When the hood of a bench instrument is shut, its two front corners rest on posts. A catch inside each corner makes the contact. The left post has a magnet that keeps the hood down; the right one has none.

Take the 3.4 mm hole in the hood's corner as datum, at the inner face of the sheet:
- The corner is rounded, 28.8 mm radius inside, with a vertical axis.
- The post's flat top lies 8 mm below the hole's centre.
- The magnet, 6 mm across and flush with that top, is centred 10 mm inward and 6.8 mm to one side. On the right the post lies to the other side.
- Each catch carries up to 7 N of the hood's weight, plus knocks when it is pushed shut.
- Wiped with damp cloths. 400 a year.

The catch has to attract a magnet, so it is mild steel, zinc-plated against damp. Aluminium or common stainless would need a separate keeper.

Its outer face is milled to the corner's 28.8 mm radius. It then beds against the sheet over its whole 17 mm width and can't turn about its single screw, which enters an M3 thread 8 mm deep.

The other sizes come from reaching the post. The magnet's centre lies 6.8 mm to the side, so the block is 8.5 mm wide to either side, which covers most of the magnet. It reaches 16 mm inward, 3 mm past the magnet's far edge. The underside lies 8 mm below the screw.

I keep the block symmetrical, also in height, with 8 mm above the screw. The same piece then fits left and right, either way up.

The part in CadQuery (millimetres):

```python
"""Hood catch."""

from math import radians, sqrt, tan
import cadquery as cq

T = 1.21  # the hood's 18 gauge sheet
PITCH = {2: 0.4, 3: 0.5, 4: 0.7, 5: 0.8}
CORNER = 30
CATCH_H = 16
CATCH_W = 17


def tap(d, depth):
    """Blind threads, with the tap drill two pitches deeper."""
    r = (d - PITCH[d]) / 2
    end = depth + 2 * PITCH[d]
    return (
        cq.Workplane("XY")
        .polyline([(0, 0), (0, d / 2), (-depth, d / 2), (-depth, r), (-end, r), (-end - r / tan(radians(59)), 0)])
        .close()
        .revolve(360, (0, 0, 0), (1, 0, 0))
    )


def make_hood_catch():
    """Steel block in the hood's corner, which rests on the corner post. Only the left post has a magnet."""
    r = CORNER - T
    x = sqrt(r**2 - (CATCH_W / 2) ** 2) - r
    return (
        cq.Workplane("XY")
        .moveTo(-16, -CATCH_W / 2)
        .lineTo(x, -CATCH_W / 2)
        .threePointArc((0, 0), (x, CATCH_W / 2))
        .lineTo(-16, CATCH_W / 2)
        .close()
        .extrude(CATCH_H / 2, both=True)
        .cut(tap(3, 8))
    )


result = make_hood_catch()
```
